The nose of our toy car needs a bright frame with a pointed tooth at each side, and this one piece must also hold the sunken grille panel in place. No screw may show.

Datum: centre of the nose face, y backward.

- Nose face: about 85 × 33.6 mm, with corners cut 8.5 × 4.8. Do not overhang it.
- Panel: its mouth is 77.6 × 28 with corners cut 6.4 × 3.7. The sides slope in at 33 degrees to a floor at y 5.7. On the centreline at x ±27 it has holes of 5.5, where pads behind the floor make it 2.05 thick, so that it reaches back to y 7.75.
- Behind it stand two uprights at x ±27, front faces at y 7.75 and 2.4 thick, slotted for 2.6 × 8 tapping screws driven from behind.

A bracket below stands further forward and takes ordinary bumps, but a 550 g car may fall 850 mm onto its nose. Yearly need: 50,000.

The only places to fix this piece are the two uprights, and the teeth pass right in front of them. So the teeth do the fastening as well as the styling.

The frame is 85 × 33.6 mm and 1.8 thick, with a 0.4 chamfer round its front. It covers the joint between panel and body. Each tooth runs from the frame to a tip at x 23 and sits on the panel's floor. It is 5.8 mm high at the back and 2.8 at the front, which gives the mould its draft and the screw its flesh.

From each tooth a 5.2 mm stud goes through the panel's hole and meets the upright. The screw bites 8 − 2.4 = 5.6 mm into stud and tooth, and traps the panel between tooth and upright.

It is moulded in orange ABS, so it needs no paint. The 4.6 J fall onto the nose remains to be tested.

The model, in FreeCAD:

```python
"""Grille rim. The centre of the nose face, the brief's datum, lies here at x 0, y -80.2, z 46; y runs backward and z up."""

import math
import FreeCAD as App
import Part
from FreeCAD import Vector

DRAFT = 1
SCREW_L = 8
PILOT = 2.05
BOSS = 5.4
NOSE_Y = -80.2
SHOULDER_W = 8.5
SHOULDER_H = 4.8
GRILLE_Z, RIM_T = 46, 1.8
RIM_OUT = (42.5, 16.8, SHOULDER_W, SHOULDER_H)  # half width, half height, corner cuts
RIM_IN = (38.8, 14, 6.4, 3.7)
DISH_DEPTH, DISH_SLOPE, DISH_T = 5.7, 33, 1.45
DISH_Y = NOSE_Y + DISH_DEPTH + DISH_T
UPRIGHT_Y, UPRIGHT_T = DISH_Y + 0.6, 2.4  # carry the grille
FANG_TIP_X, FANG_X, FANG_FRONT_T, FANG_BACK_T = 23, 27, 2.8, 5.8


def tan(degrees):
    return math.tan(math.radians(degrees))


FORWARD = Vector(0, -1, 0)
BACK = Vector(0, 1, 0)


def octagon(half_w, half_h, cut_w, cut_h, y=0):
    side = [(half_w - cut_w, -half_h), (half_w, cut_h - half_h), (half_w, half_h - cut_h), (half_w - cut_w, half_h)]
    return [(u, y + v) for u, v in side + [(-u, -v) for u, v in side]]


def stub(at, way, d, length, draft=0):
    """A round post or hole, d across at its start, narrowing by its draft or widening if that is negative."""
    if draft:
        return Part.makeCone(d / 2, d / 2 - length * tan(draft), length, at, way)
    return Part.makeCylinder(d / 2, length, at, way)


def pilot(at, way, depth):
    """The cored hole that a screw cuts its thread in."""
    return stub(at, way, PILOT, depth, 0.55 * DRAFT)


def polygon_face(corners):
    return Part.Face(Part.makePolygon(corners + corners[:1]))


def ruled(*sections):
    """Flat facets through sections that are given by their corners."""
    facets = [[a[k - 1], a[k], b[k], b[k - 1]] for a, b in zip(sections, sections[1:]) for k in range(len(a))]
    return Part.makeSolid(Part.Shell([polygon_face(corners) for corners in [sections[0][::-1], *facets, sections[-1]]]))


def inward(outline, by):
    """A convex outline, drawn anticlockwise, with every side moved in."""
    corners = [Vector(u, v, 0) for u, v in outline]
    normals = [Vector(0, 0, 1).cross(b - a).normalize() for a, b in zip(corners, corners[1:] + corners[:1])]
    moved = [p + (m + n) * (by / (1 + m.dot(n))) for p, m, n in zip(corners, normals[-1:] + normals, normals)]
    return [(p.x, p.y) for p in moved]


def both_sides(solid):
    return [solid, solid.mirror(Vector(0, 0, 0), Vector(1, 0, 0))]


def dish_form(grow, y0, y1):
    """The grille's hollow between two depths, grown all round."""
    return ruled(*[[Vector(x, y, z) for x, z in inward(octagon(*RIM_IN, GRILLE_Z), (y - NOSE_Y) * tan(DISH_SLOPE) - grow)] for y in (y0, y1)])


def rounded_plate(outline):
    """The rim's thickness of an outline, with its corners rounded."""
    plate = polygon_face([Vector(x, NOSE_Y, z) for x, z in outline]).extrude(FORWARD * RIM_T)
    corners = [e for e in plate.Edges if abs(e.CenterOfMass.y - (NOSE_Y - RIM_T / 2)) < 0.01]
    return plate.makeFillet(1, corners)


back, front, t = NOSE_Y + DISH_DEPTH, NOSE_Y - RIM_T, FANG_BACK_T / 2
point = [(FANG_TIP_X, GRILLE_Z), (FANG_TIP_X + 3, GRILLE_Z - t), (RIM_OUT[0], GRILLE_Z - t), (RIM_OUT[0], GRILLE_Z + t), (FANG_TIP_X + 3, GRILLE_Z + t)]
fang = ruled([Vector(x, back, z) for x, z in point], [Vector(x, front, z) for x, z in inward(point, (FANG_BACK_T - FANG_FRONT_T) / 2)])

rim = rounded_plate(octagon(*RIM_OUT, GRILLE_Z))
rim = rim.makeChamfer(0.4, [e for e in rim.Edges if abs(e.CenterOfMass.y - front) < 0.01])
rim = rim.cut(rounded_plate(octagon(*RIM_IN, GRILLE_Z)))
fangs = both_sides(fang.common(dish_form(-0.1, front, back)))
bosses = both_sides(stub(Vector(FANG_X, back, GRILLE_Z), BACK, BOSS - 0.2, UPRIGHT_Y - back))
rim = rim.multiFuse(fangs + bosses).removeSplitter()
for hole in both_sides(pilot(Vector(FANG_X, UPRIGHT_Y, GRILLE_Z), FORWARD, SCREW_L - UPRIGHT_T + 0.7)):
    rim = rim.cut(hole)

result = rim.removeSplitter()
Part.show(result)
```
